On the upright column of a hand scrubber, something has to carry the suction housing and the tanks above it. The column is a 45 mm tube. Zero is the underside of the housing's floor, which rests on your part. A 6 mm pin, 60 mm long, already crosses the tube from front to rear at 6 mm below zero, and you may use it. Two tie rods come down through the floor, 31 mm left and right of the tube's axis, each ending in an M6 stud that reaches 12 mm below zero. A suction hose passes close behind, so stay within 40 mm of the axis. The load is 7 kg with water; allow threefold shock, 210 N. Spray and detergent reach it. One per machine, 500 machines a year.

The studs reach 12 mm down, so a ring 12 mm thick gives them thread over their whole length. It is turned from thick 6061 tube, which doesn't rust and leaves little to bore out.

The bore is 45.2 mm, to slide over the tube. Outside it is 78 mm: that leaves 5 mm of metal beyond each M6 thread and keeps clear of the hose.

The existing pin goes through a 6.1 mm cross hole at half the ring's thickness. It runs front to rear and the threads lie left and right, so they never meet. The pin reaches 7.4 mm into the ring on each side, and the pressure is 105 / (6 × 7.4) = 2.4 MPa. No clamp or weld on the tube is needed. The pin lies 9 mm below the ring's surface at both ends.

CAD program (build123d, mm):

```python
"""Column collar. z runs up the tube and x to the rear; the underside of the housing's floor, zero in the brief, lies at z = 136 (FLOOR_Z)."""

from build123d import *

SIDES = (1, -1)  # right, left
SHELL = 3  # formed wall
BODY_Z = 246
TOP_Z = 403
SHELF_Z, SHELF = BODY_Z + SHELL, 5
SHELF_TOP = SHELF_Z + SHELF
PILLAR_LOW = TOP_Z - SHELL - SHELF_TOP
TUBE_D = 45
SEAT_Z = 285
FLOOR_Z = SEAT_Z - PILLAR_LOW - SHELL
COLLAR_D = 78
COLLAR = 12
TIE_Y = 31
FORK_PIN = 6


def both(points):
    """Points of the right side, then their twins on the left."""
    return [(p[0], side * p[1], *p[2:]) for side in SIDES for p in points]


def outline(points, radius=0):
    """A polygon; a third number rounds that corner, radius all the others."""
    turn = sum(a[0] * b[1] - b[0] * a[1] for a, b in zip(points, [*points[1:], points[0]]))
    points = points if turn > 0 else points[::-1]
    face = Face(Wire.make_polygon([p[:2] for p in points]))
    for p in points:
        if r := p[2] if len(p) > 2 else radius:
            face = face.fillet_2d(r, [face.vertices().sort_by_distance((*p[:2], 0))[0]])
    return face


def holes(points, d, z0, z1):
    """Upright holes from z0 to z1 in the piece that is being built."""
    add([rod((p[0], p[1], z0), (0, 0, 1), d, z1 - z0) for p in points], mode=Mode.SUBTRACT)


def bores(starts, way, d, length):
    """Holes that run one way from these points, in the piece that is being built."""
    add([rod(p, way, d, length) for p in starts], mode=Mode.SUBTRACT)


def rod(at, way, d, length):
    return Solid.make_cylinder(d / 2, length, Plane(origin=at, z_dir=way))


def turned(profile):
    """A solid of revolution about z from (radius, z) points."""
    with BuildPart() as part:
        with BuildSketch(Plane.XZ):
            add(outline(profile))
        revolve(axis=Axis.Z)
    return part.part


PIN_Z = FLOOR_Z - COLLAR / 2
COLLAR_PROFILE = [(TUBE_D / 2 + 0.1, FLOOR_Z - COLLAR), (COLLAR_D / 2 - 0.5, FLOOR_Z - COLLAR), (COLLAR_D / 2, FLOOR_Z - COLLAR + 0.5), (COLLAR_D / 2, FLOOR_Z), (TUBE_D / 2 + 0.1, FLOOR_Z)]
TIES = both([(0, TIE_Y)])

with BuildPart() as collar:
    add(turned(COLLAR_PROFILE))
    holes(TIES, 6, FLOOR_Z - COLLAR, FLOOR_Z)
    bores([(-50, 0, PIN_Z)], (1, 0, 0), FORK_PIN + 0.1, 100)

result = collar.part
```
